- Pushes doses of about 1.5 ml of liquid soap out of a small hand pump.
- Datum: the axis of a 2.9 mm stop screw that enters the bore from below. The screw reaches 2.8 mm into the bore. The piston's front shoulder rests against it when it returns.
- Bore: 14 mm, PP. Travel: 10 mm to the rear. Valve ports begin 30 mm behind the datum and must stay clear.
- Seal: O-ring 10.5 x 2.
- Return spring: inside diameter 10 mm, pressing on the rear with 17 to 22 N. It must stay centred.
- Push bar: a 5.9 mm hole, 9.1 mm deep, whose mouth is 12.5 mm in front of the datum at rest. The joint must hold by friction.
- Soap, outdoors. 2,000 a year.

Acetal slides well on PP, resists soap and turns cleanly. At 2,000 a year the piston is turned from bar in one chucking, which needs no mould and leaves no parting line across the seal groove.

The head is 13.8 mm across and 9 mm long, with 0.1 mm of clearance all round. Its groove goes down to 10.4 mm, which leaves 1.8 mm for the 2 mm ring. That 10% squeeze is light, to keep friction below the spring's least force of 17 N. A dry seal is still to be tried.

The stem is 6 mm across and 23 mm long, which fills the bar's hole and leaves a broad shoulder for the stop screw. Its end is chamfered for pressing in. On a plain stem, 0.1 mm of interference between slippery acetal and PP, which creeps, is not sure to hold the bar. The last 8 mm of the stem therefore carries five barbs, 6.2 mm across, which raise the interference to 0.3 mm. They slope toward the stem's end, so that it presses in, and their steep backs bite into the PP when the bar is pulled. They are turned in the same chucking. At the rear, a spigot 9.8 mm across and 3 mm long centres the spring. At full travel it stays about 6.5 mm short of the valve ports.

The part in FreeCAD (millimetres):

```python
"""Soap piston.

Origin: on the axis, at the front shoulder, which at rest is 1.45 mm behind the
stop screw's axis (the brief's datum). +Z points to the rear.
"""

import FreeCAD as App
import Part
from FreeCAD import Vector

SOAP_BORE = 14
PISTON_L = 9
STEM_D = 6
STEM_L = 23
BARB_D, BARBS, BARB_PITCH = 6.2, 5, 1.5  # they grip the push bar's hole
SPIGOT = (9.8, 3)
SEAL_GROOVE, SEAL_D = (3, 5.7), 10.4

r, stem, (a, b), (spigot_d, spigot_l) = SOAP_BORE / 2 - 0.1, STEM_D / 2, SEAL_GROOVE, SPIGOT

# each barb slopes up from the stem's end and drops steeply behind
barbs = []
for n in range(1, BARBS + 1):
    z = 0.5 - STEM_L + n * BARB_PITCH
    barbs += [(BARB_D / 2, z), (stem, z)]

# outline of (radius, z) revolved about z
outline = [
    (0, -STEM_L), (stem - 0.5, -STEM_L), (stem, 0.5 - STEM_L), *barbs, (stem, 0),
    (r, 0), (r, a), (SEAL_D / 2, a), (SEAL_D / 2, b), (r, b), (r, PISTON_L),
    (spigot_d / 2, PISTON_L), (spigot_d / 2, PISTON_L + spigot_l), (0, PISTON_L + spigot_l),
]
profile = Part.makePolygon([Vector(x, 0, z) for x, z in outline + outline[:1]])
result = Part.Face(profile).revolve(Vector(0, 0, 0), Vector(0, 0, 1), 360)
Part.show(result)
```
